- Brings 10 mA through the back of a meter's case; two per meter, 60,000 a year.
- Datum: the inner face of the rear wall, which is ABS, 1.8 mm thick, with a 7.1 mm hole. Round the hole, inside, the case has a hexagon socket 7.65 mm across flats and 5 mm deep.
- Outside go two washers (bore 5.2, 1 mm thick), a ring terminal up to 0.8 mm thick between them, and a #10-32 nut 3.2 mm high.
- The nut is tightened to 2 N m, and the wire may be pulled straight back with 30 N.
- On the inner end a 0.4 mm solder lug with a 4.15 mm hole is centred and soldered.
- -20 to 60 °C.

Two newton metres on a stud in ABS is the hard part. The head is a hexagon, 7.6 mm across flats and 5.3 mm high, that fills the socket, and a knurl of 7.18 mm mean diameter pressed through the wall adds to its grip.

The knurled part is 2.05 mm long and so stands 0.25 mm proud of the wall. The washers land on brass, and the clamp of about 2,070 N never squeezes the plastic; on 15.9 mm² it makes 130 MPa. Beyond that shoulder are 6 mm of stud, exactly washers, ring and nut.

A 4 mm nib, 0.8 mm high, centres the lug. Brass C260 conducts, solders and cold-heads well. The hexagon is trimmed, knurl and thread are rolled, and the stud is nickel-plated.

The model, in OpenSCAD:

```openscad
// Terminal stud.

$fn = 96;

WALL = 1.8;
TERMINAL_OUT = 6;
TERMINAL_D = 4.83;
TERMINAL_PITCH = 25.4 / 32;
TERMINAL_TIP = 0.6;
HEAD_AF = 7.6;
HEAD_H = 5.3;
KNURL_D = 7.18;
KNURL_LEAD = 0.15;
KNURL_L = WALL + 0.25; // the shoulder stands proud of the back, so the nut clamps through brass alone
NIB_D = 4; // centres the solder lug
NIB_H = 0.8;
NIB_CHAMFER = 0.25;
TERMINAL_L = KNURL_L + TERMINAL_OUT;

// The shank on which a thread is rolled.
function blank_d(thread_d, pitch) = thread_d - 0.65 * pitch;

module head() {
    translate([0, 0, -HEAD_H])
        cylinder(d = HEAD_AF / cos(30), h = HEAD_H, $fn = 6);
}

// Nib, knurl and terminal, turned in one piece through the head.
module shank() {
    blank_r = blank_d(TERMINAL_D, TERMINAL_PITCH) / 2;
    rotate_extrude()
        polygon([
            [0, -HEAD_H - NIB_H],
            [NIB_D / 2 - NIB_CHAMFER, -HEAD_H - NIB_H],
            [NIB_D / 2, -HEAD_H - NIB_H + NIB_CHAMFER],
            [NIB_D / 2, -HEAD_H / 2],
            [KNURL_D / 2, -HEAD_H / 2],
            [KNURL_D / 2, KNURL_L - KNURL_LEAD],
            [KNURL_D / 2 - KNURL_LEAD, KNURL_L],
            [blank_r, KNURL_L],
            [blank_r, KNURL_L + TERMINAL_PITCH],
            [TERMINAL_D / 2, KNURL_L + TERMINAL_PITCH],
            [TERMINAL_D / 2, TERMINAL_L - TERMINAL_TIP],
            [TERMINAL_D / 2 - TERMINAL_TIP, TERMINAL_L],
            [0, TERMINAL_L]
        ]);
}

module stud() {
    union() {
        head();
        shank();
    }
}

stud();
```
